- What it does: closes the back of a drone's camera pod and carries the video transmitter.
- Heights are from the top of the pod's floor; widths are from its centre line.
- Side walls: 2 mm thick, inner faces 15 mm either side. Each has an upright slot with flats 10 mm long, centred at height 16.5 mm, and 1.98 mm wide. All the pod's plates come from one sheet, and the slots are finished to 0.02 mm under its measured thickness. The walls' tails run from height 7 to 28.5 mm.
- Roof: underside at 29.5 mm.
- Transmitter: 15 mm wide, 20 mm tall, 8 mm thick, about 10 g, held by a cable tie. Shocks reach 30 g.
- The camera's lead must pass out underneath.
- Customers may want the plate further forward, in a second pair of equal slots.
- Yearly need: 300. Glass and conductive dust can't be extracted.

The load is small: 0.010 kg x 9.81 x 30 = 3 N from the transmitter. Fit and access decide the shape, so a 2 mm phenolic laminate plate, milled from sheet, is enough.

- It is 30 mm wide and runs from height 7 to 28 mm. That covers the walls' tails to within 0.5 mm of their top, stays 1.5 mm below the roof and leaves the space underneath open for the lead.
- One 10 mm tab on each side presses into the wall with 0.02 mm of interference. The plate then stands without screws, and the second wall traps it. It fits either pair of slots unchanged.
- Half-round reliefs of 1 mm radius beside the tabs let the shoulders sit flat on the walls.
- Two upright slots, 6 x 1.5 mm, are 16.5 mm apart between their inner edges. A tie passes through both and round the 15 mm transmitter.

CAD program (build123d, mm):

```python
"""Rear plate. The back of the transmitter's bay; x runs upward."""

from build123d import *

LEAD_IN = 0.3
BAY = 30  # between the side walls
POD_T = 2
EDGE_R = 0.5
RELIEF_R = 1  # beside each tab, so that the shoulder seats
TIE_W = 1.5  # slots for cable ties
TAIL_BOTTOM = 7
REAR_TAB_H, REAR_TAB, REAR_TOP = 16.5, 10, 28
REAR_TIE_Y, REAR_TIE_L = 9, 6  # ties for the video transmitter


def side_tabs(middle, length):
    """The two tabs of a plate that spans the bay along y, with chamfered tips."""
    with BuildSketch() as tabs:
        with Locations((middle, 0)):
            Rectangle(length, BAY + 2 * POD_T)
            chamfer(tabs.vertices(), LEAD_IN)
            Rectangle(length, BAY, mode=Mode.SUBTRACT)
    return tabs.sketch


def reliefs(middle, length):
    """The half-round cuts in the shoulders on both sides of both tabs."""
    with BuildSketch() as cuts:
        with Locations((middle, 0)), GridLocations(length + 2 * RELIEF_R, BAY, 2, 2):
            Circle(RELIEF_R)
    return cuts.sketch


tabs, root_cuts = side_tabs(REAR_TAB_H, REAR_TAB), reliefs(REAR_TAB_H, REAR_TAB)
with BuildPart() as plate:
    with BuildSketch():
        with Locations(((TAIL_BOTTOM + REAR_TOP) / 2, 0)):
            RectangleRounded(REAR_TOP - TAIL_BOTTOM, BAY, EDGE_R)
        add(tabs)
        add(root_cuts, mode=Mode.SUBTRACT)
        with Locations((REAR_TAB_H, 0)), GridLocations(0, 2 * REAR_TIE_Y, 1, 2):
            SlotOverall(REAR_TIE_L, TIE_W, mode=Mode.SUBTRACT)
    extrude(amount=POD_T)

result = plate.part
```
